Where a drone's folding arm meets the body, its cables pass between two cast plates, and this part closes that opening against spray drift. A groove 4.4 mm wide runs along both plates, with floors 64 mm apart; measured from the frame's middle it starts at 249 mm and ends at a 0.5 mm lip at 298.2 mm, open to the outside. The plates lie 60 mm apart, on a beam that ends at 248 mm. With heights taken from midway between the plates, the cables cross at (distance, height): 6 mm at (291, -10) and (291, 1), 4 mm at (281, -10), 5 mm at (281, 1), rear arms only, and 3 mm at (293, 10). Their plugs are already on and are larger than any hole here, and 8000 are needed a year.

The part must go round cables that already carry their plugs, so it has to open. I cut it from 4 mm EPDM sheet on a steel-rule die; a flat shape needs no mould.

It is 51 mm long and 65 mm high. The height is 1 mm more than the groove floors allow, so it is squeezed in and stays behind the lip.

Each hole is nine tenths of its cable, for example 5.4 mm for 6, so the rubber grips. Three slits, each a plain cut of no width made by a single rule, run from the inner holes and the 3 mm hole to the outer edge. Two of them pass through the 6 mm holes on their way, so three slits serve five cables, which are laid in from the open side.

One shape fits all four corners. The price is a spare 4.5 mm hole at the front arms, and slits that don't stop a jet. Left empty, the hole would let drift in, so a stub of 5 mm rubber cord, 12 mm long, is laid in it and gripped as a cable is.

Drift is why the slits have no width. Its droplets are mostly under 0.2 mm, and three slits 1.5 mm wide would stand open by 4.5 mm together, of which the squeeze could take up 1 mm at most. Plain cuts leave no gap to take up, and the squeeze presses them shut.

Beside the beam's end, a slot 60 mm high would stay open too, 1 mm wide with the seal pushed right in and 2.2 mm with it against the lip. So the inner edge has a tongue 60 mm high and 3 mm long. That makes 51 mm where beam and lip leave 50.2, so the tongue bears on the beam even if the rubber is cut 0.5 mm short. The model below shows the cuts as hairlines, and leaves out the cord.

The model, in CadQuery:

```python
"""Cable seal. A rubber wall in each corner that grips the arm's cables where they enter the body. It is slit, and goes over them once their plugs are through.
Drawn flat: x is the distance from the frame's middle, y the height from midway between the plates."""

import cadquery as cq

BEAM_H = 60
BEAM_TOP = BEAM_H / 2
SEAL_T = 4
SEAL_Y = (250, 298)
SEAL_SINK = 2
SEAL_GRIP = 0.9
SEAL_SLIT = 0.02                 # a plain cut by a single rule has no width; this hairline only shows where it runs
SEAL_TONGUE = 3                  # fills the slot beside the beam's end, and bears on the beam
SEAL_SQUEEZE = 0.5
SEAL_HOLES = [(291, -10, 6), (291, 1, 6), (281, -10, 4), (281, 1, 5), (293, 10, 3)]     # distance, height, cable

SEAL_HALF = BEAM_TOP + SEAL_SINK + SEAL_SQUEEZE
SEAL_SLITS = [(y, z) for y, z, _ in SEAL_HOLES[2:]]
SEAL_TIP = SEAL_Y[0] - SEAL_TONGUE
SEAL_OUTLINE = [(SEAL_Y[0], SEAL_HALF), (SEAL_Y[0], BEAM_TOP), (SEAL_TIP, BEAM_TOP), (SEAL_TIP, -BEAM_TOP), (SEAL_Y[0], -BEAM_TOP), (SEAL_Y[0], -SEAL_HALF),
                (SEAL_Y[1], -SEAL_HALF), (SEAL_Y[1], SEAL_HALF)]

seal = cq.Workplane("XY").polyline(SEAL_OUTLINE).close().extrude(SEAL_T)
for y, z in SEAL_SLITS:
    slit = cq.Workplane("XY").box(SEAL_Y[1] - y, SEAL_SLIT, SEAL_T, centered=(False, True, False))
    seal = seal.cut(slit.translate((y, z, 0)))
for y, z, d in SEAL_HOLES:
    seal = seal.cut(cq.Workplane("XY").center(y, z).circle(d * SEAL_GRIP / 2).extrude(SEAL_T))

result = seal
```
